- Carries the electrics of a robot's control box, so that they can be wired on the bench and go in as one.
- Box inside: 456 mm wide, 212 mm high. The side by which the panel goes in is only 416 mm wide between its flanges, from 22 to 438 mm across. Datum is its lower left outside corner, seen from behind the panel.
- Four M4 standoffs on the box's wall, at 42 and 420 mm across, 22 and 194 mm up. They leave 10.5 mm behind the panel.
- Devices, with body and screw pattern in mm:
  - servo drive 45 × 150, M4 at 164 upright
  - 24 V supply 97 × 129, M3 threads in its back on 77 × 105, at most 2 mm deep
  - controller 92 × 64, M4 at 102
  - relay board 100 × 80, M3 pillars on 90 × 70
  - mounting rails 88 and 44 long, M4 at 60 and 34; the long one carries a breaker 36 × 80 and a contactor 45 × 58, the short one stands upright and carries a safety relay 90 wide and 22.5 high
  - earth bar 72 × 10, M4 at 62
- Together about 2.5 kg; they and the panel are to be earthed through the fixings. Drive and supply also have an earth conductor each to the earth bar. 300 a year.

With only 10.5 mm behind the panel, nuts would be out of reach once it is in. So the devices screw into the panel itself: 4 mm S235, which gives an M4 screw more than five turns. It is a flat laser-cut blank of 398 × 192 mm with ten M4 and four M3 threads. Zinc plating keeps it conductive where paint would insulate the fixings.

Seen from behind, the tall drive stands at the left, with the supply beside it and the earth bar below the supply. Controller and relay board share the next column. Both mounting rails are at the right.

The supply is the exception, because its threads are in its own back. It has 3.4 mm clearance holes, and M3 × 6 screws enter it from behind, with a 0.5 mm steel washer under each head. Without washers they would use up the 2 mm allowed, and with the plate 0.2 mm thin and the screw 0.24 mm long, it would be 2.4 mm. With them it is 1.5 mm, or three turns, and 1.9 mm at worst.

CAD program (build123d, mm):

```python
"""Box panel. x runs across and z up from the box's datum corner; y = 0 is the panel's back, and the devices stand on the +y side."""

from build123d import *

X, Y, Z = Vector(1, 0, 0), Vector(0, 1, 0), Vector(0, 0, 1)
CLEAR = {3: 3.4, 4: 4.5, 5: 5.5, 6: 6.6, 8: 9, 10: 11, 16: 17.5}
BRACKET = 4
PANEL_X = (32, 430)
PANEL_Z = (12, 204)
PANEL_STUDS = [(x, z) for x in (42, 420) for z in (22, 194)]
DRIVE_AT = (90, 108)
DRIVE_HOLES = 164
SUPPLY_AT = (172, 128)
SUPPLY_HOLES = (77, 105)  # M3 x 6 from behind, each with a 0.5 mm washer under its head
CONTROLLER_AT = (284, 165)
CONTROLLER_HOLES = 102
RELAY_BOARD_AT = (282, 62)
BOARD_HOLES = (90, 70)
DIN_AT = (384, 100)
DIN_HOLES = 60
SAFETY_AT = (391, 166)
SAFETY_HOLES = 34
EARTH_AT = (180, 30)
EARTH_HOLES = 62


def span(size, middle=0):
    return middle - size / 2, middle + size / 2


def grid(a, b, centre=(0, 0)):
    return [(p, q) for p in span(a, centre[0]) for q in span(b, centre[1])]


def at(point, way=Z, x=None):
    """A place at point whose z axis is way."""
    return Location(Plane(origin=Vector(point), z_dir=way, x_dir=x or (Y if abs(way.X) > 0.5 else X)))


def boss(points, way, d, length, mode=Mode.ADD):
    with Locations(*[at(p, way) for p in points]):
        Cylinder(d / 2, length, align=(Align.CENTER, Align.CENTER, Align.MIN), mode=mode)


def drill(points, way, d, depth):
    boss(points, way, d, depth, Mode.SUBTRACT)


def outline(*corners):
    """A polygon; a third number rounds that corner."""
    points = [c[:2] for c in corners]
    clockwise = sum(a[0] * b[1] - a[1] * b[0] for a, b in zip(points, points[1:] + points[:1])) < 0
    with BuildSketch() as shape:
        Polygon(*(points[::-1] if clockwise else points), align=None)
        for x, y, radius in [c for c in corners if len(c) > 2]:
            fillet(shape.vertices().sort_by_distance((x, y, 0))[0], radius)
    return shape.sketch


def prism(sketch, axis, between, mode=Mode.ADD):
    """Extrudes a sketch of (y, z) along X, of (x, z) along Y, or of (x, y) along Z."""
    low, high = sorted(between)
    plane = Plane.YZ.offset(low) if axis is X else Plane.XZ.offset(-low) if axis is Y else Plane.XY.offset(low)
    extrude(plane * sketch, amount=high - low, dir=axis, mode=mode)


def rounded(x, y, radius):
    return outline((x[0], y[0], radius), (x[1], y[0], radius), (x[1], y[1], radius), (x[0], y[1], radius))


PANEL_M4 = ([(DRIVE_AT[0], z) for z in span(DRIVE_HOLES, DRIVE_AT[1])] + [(x, CONTROLLER_AT[1]) for x in span(CONTROLLER_HOLES, CONTROLLER_AT[0])]
            + [(x, DIN_AT[1]) for x in span(DIN_HOLES, DIN_AT[0])] + [(SAFETY_AT[0], z) for z in span(SAFETY_HOLES, SAFETY_AT[1])])
EARTH_BOLTS = [(x, EARTH_AT[1]) for x in span(EARTH_HOLES, EARTH_AT[0])]

with BuildPart() as panel:
    prism(rounded(PANEL_X, PANEL_Z, 3), Y, (0, BRACKET))
    for points, d in ((PANEL_STUDS, CLEAR[4]), (PANEL_M4 + EARTH_BOLTS, 4), (grid(*SUPPLY_HOLES, SUPPLY_AT), CLEAR[3]), (grid(*BOARD_HOLES, RELAY_BOARD_AT), 3)):
        drill([(x, 0, z) for x, z in points], Y, d, BRACKET)

result = panel.part
```
